Please design what holds the glass in a furnace door. The door's outer skin is 0.76 stainless sheet with a window of 240 x 110, corners 8 in radius. Behind it, on the same centre, goes a pane of soda-lime glass, 260 x 130 x 3, with corners of 4. The pane has to stay on the skin's inner face without touching the steel, and nothing should show inside the window's edge, even if the part is laid slightly off.

The pane weighs 0.26 x 0.13 x 0.003 x 2500 = 0.25 kg and hangs upright. A user may press on it from outside with a thumb, say 50 N. The door is swung by hand and may warm to 90 °C by estimate. Steel grows more than glass, and the joint must allow for that. There is one window per furnace and we build 200 furnaces a year.

Glass against thin sheet needs a soft joint that also carries it. Double-sided foam tape does both, and needs no holes or clips. It must be acrylic foam tape, rated for lasting use at 90 °C: many common polyethylene foam tapes are not, and could let the pane go on a warm door. A laser cuts it as one closed frame, with no joints at the corners and no cutting die to pay for.

The outside matches the pane, 260 x 130 with corners of 4. The opening is 242 x 112, so the foam's edge stays 1 behind the window's edge and is still hidden if the frame is laid a little off. That leaves a band 9 wide, about 6700 mm² in all. The pane's 2.5 N is nothing to it, and a 50 N push gives an average of 50 / 6700 = 0.0075 N/mm².

The tape is 1 thick, which keeps glass off steel. Over 260 mm and a rise of 70 K, steel outgrows glass by about 260 x 70 x 0.000008 = 0.15, or 0.07 at each end. Foam of that thickness shears so far easily.

The model, in CadQuery:

```python
"""Window tape."""

import cadquery as cq

VIEW_W = 240
VIEW_H = 110
VIEW_R = 8
PANE_LAP = 10
PANE_R = 4
TAPE_T = 1


def pad(w, h, r, length):
    """A rounded rectangle, extruded."""
    return cq.Workplane("XY").rect(w, h).extrude(length).edges("|Z").fillet(r)


tape = pad(VIEW_W + 2 * PANE_LAP, VIEW_H + 2 * PANE_LAP, PANE_R, TAPE_T).cut(
    pad(VIEW_W + 2, VIEW_H + 2, VIEW_R, TAPE_T)
)

result = tape
```
